- Carries a laser scanner, a range sensor and a radar on top of a drone's electronics stack.
- Datum: the scanner's axis at x = y = 0; z = 0 on the tops of the standoffs; y points aft.
- Standoffs: four, M3, at (±33, ±30).
- Scanner: 183 g. Its foot may lie 2 to 3 mm above z = 0. Four M3 threads at (±14, ±14); a centring boss 20 mm across reaches down to z = 0, and the lead leaves through it.
- Range sensor: ears rest at z = 21.1, with screws at (±14.5, 40).
- Radar: rests at z = 5.1, with screws at (±11, 56).
- The circuit board below has plugs at (32, -11) and (±34, 8 to 22), which must be reached past this part.
- Load: 3 g, so 5.4 N from the scanner. Inside a vented tower.
- 12,000 a year.

Three sensors sit at three heights, and the tallest seat is 21 mm up. A bent sheet would need added pillars, so I die-cast plate and pillars together in A380.

The plate is 2.4 mm thick, which puts the scanner's foot inside its 2 to 3 mm band. The load is only 5.4 N, so casting and screw seats set the thickness, not strength. A hole of just over 20 mm takes the scanner's boss and centres it.

Between the four standoff corners the plate narrows to 46 mm. That opens a notch on each side for reaching the plugs, though the corners overhang the outermost ones a little. A tongue runs aft to the radar.

The range sensor stands on two posts 18.7 mm high, 7 mm across at the foot and drafted 2°. The radar has two low pads of 2.7 mm. All four take 2.2 mm tapping screws in 1.9 mm holes. The 1.75 mm that suits plastic is about 0.15 mm too tight in cast aluminium, where so thin a screw may seize or twist off. The part stays unpainted, as it is indoors, and is tumbled to take off the burrs.

CAD program (build123d, mm):

```python
"""Sensor carrier.

Drawn in the aircraft's coordinates: the brief's datum lies at (0, -140, 405.6), and the axes point the same way.
"""

import math
from collections import namedtuple
from build123d import *

Holes = namedtuple("Holes", "places d depth start tap ream sink", defaults=(0, 0, False, 0))
UP = Vector(0, 0, 1)
FLIP = Rot(180, 0, 0)
PITCH = {2: 0.4, 2.5: 0.45, 3: 0.5, 4: 0.7, 5: 0.8, 6: 1, 34: 2}


def tan(angle):
    return math.tan(math.radians(angle))


def pairs(points, z, turn=Rot()):
    """Places at (x, y) and (-x, y) for each point."""
    return [Pos(s * x, y, z) * turn for x, y in points for s in (1, -1)]


def each(outer, inner):
    return [a * b for a in outer for b in inner]


def raised(places, by):
    return each(places, [Pos(0, 0, by)])


def symmetric(half):
    return [*half, *[(-x, *rest) for x, *rest in reversed(half)]]


WALL = 2
CAST_DRAFT = 3
CAST_PILOT = 1.9  # 2.2 tapping screws in cast aluminium; plastic takes 1.75
M3_CLEAR = 3.4
BOARD_T = 1.6
SEAM = 0.7
TOWER_TOP, SCANNER_Y = 435, -140
LID_Z = TOWER_TOP + SEAM
HIGH_RANGER = Pos(0, -100, LID_Z + WALL)
RANGER_DEPTH = 11
RANGER_EAR_X = 14.5
STACK_POSTS = [(33, SCANNER_Y - 30), (33, SCANNER_Y + 30)]
CORE_Z = 374
STANDOFF = 30
CARRIER_Z, CARRIER_T = CORE_Z + BOARD_T + STANDOFF, 2.4
SCANNER_Z = CARRIER_Z + CARRIER_T
SCANNER_HOLES = [(14, -14), (14, 14)]
RADAR_T = 3
RADAR_HOLE_X = 11
HIGH_RADAR = Pos(0, -84, SCANNER_Z + 2.7)
RADAR_SCREWS = pairs([(RADAR_HOLE_X, 0)], RADAR_T)
FORWARD = Plane.XZ.location


def outline(points, r=0):
    """A closed sketch; a third number on a point rounds that corner, r rounds them all."""
    if sum(a[0] * b[1] - b[0] * a[1] for a, b in zip(points, [*points[1:], points[0]])) < 0:
        points = points[::-1]
    sketch = Face(Wire.make_polygon([p[:2] for p in points]))
    if r:
        sketch = sketch.fillet_2d(r, sketch.vertices())
    for x, y, radius in [p for p in points if len(p) == 3]:
        sketch = sketch.fillet_2d(radius, [min(sketch.vertices(), key=lambda v: math.hypot(v.X - x, v.Y - y))])
    return sketch


def prism(points, z0, z1, taper=0, r=0, at=Pos()):
    """An outline at z0, extruded to z1 and narrowing by its taper."""
    solid = Solid.extrude(outline(points, r), UP * (z1 - z0))
    if taper:
        sides = [face for face in solid.faces() if abs(face.normal_at().Z) < 0.5]
        solid = solid.draft(sides, Plane.XY, taper if z1 > z0 else -taper)
    return solid.move(at * Pos(0, 0, z0))


def turned(profile, at=Pos()):
    """A profile of (radius, z), revolved about z."""
    return Solid.revolve(outline(profile).move(FORWARD), 360, Axis.Z).move(at)


def post(d, z0, z1, taper=0, at=Pos()):
    """A round post, d across at z0 and narrowing toward z1."""
    return turned([(0, z0), (d / 2, z0), (d / 2 - abs(z1 - z0) * tan(taper), z1), (0, z1)], at)


def posts(places, d, z0, z1, taper=0):
    return [post(d, z0, z1, taper, at) for at in places]


def cut(*solids):
    add(list(solids), mode=Mode.SUBTRACT)


SCANNER_SCREWS = each([Pos(0, SCANNER_Y)], pairs(SCANNER_HOLES, CARRIER_Z, FLIP))
HIGH_RANGER_SCREWS = each([HIGH_RANGER], pairs([(RANGER_EAR_X, 0)], WALL - RANGER_DEPTH))
CARRIER_HOLES = [Holes([*pairs(STACK_POSTS, SCANNER_Z), *SCANNER_SCREWS], M3_CLEAR, 4), Holes(HIGH_RANGER_SCREWS, CAST_PILOT, 6, WALL),
                 Holes(each([HIGH_RADAR], RADAR_SCREWS), CAST_PILOT, 6, RADAR_T)]


def carrier_casting():
    (x, front), (_, rear) = STACK_POSTS
    web = symmetric([(13, front + 6), (x, front - 7), (x + 7, front), (23, front + 18), (23, rear - 18), (x + 7, rear), (x, rear + 7), (19, rear), (19, -96), (15, -79)])
    with BuildPart() as carrier:
        add(prism(web, CARRIER_Z, SCANNER_Z, CAST_DRAFT, 3))
        add([post(7, SCANNER_Z - 1 - at.position.Z, -WALL, 2, at) for at in HIGH_RANGER_SCREWS])
        add(posts(each([HIGH_RADAR], RADAR_SCREWS), 6, -RADAR_T - 4, -RADAR_T, CAST_DRAFT))
        cut(post(20.5, SCANNER_Z + 1, CARRIER_Z - 1, CAST_DRAFT, Pos(0, SCANNER_Y)))  # the scanner's pilot
    return carrier.part


blank = carrier_casting()
hole_sets = CARRIER_HOLES

with BuildPart() as part:
    add(blank)
    for h in hole_sets:
        r = (h.d - PITCH[h.d] if h.tap else h.d) / 2
        mouth = [(h.d / 2, 1), (h.d / 2, -h.tap), (r, -h.tap)] if h.tap else [(h.sink / 2 + 1, 1), (r, r - h.sink / 2)] if h.sink else [(r, 1)]
        cut(*[turned([(0, 1), *mouth, (r, -h.depth), (0, -h.depth - 0.6 * r)], at) for at in raised(h.places, -h.start)])

result = part.part
```
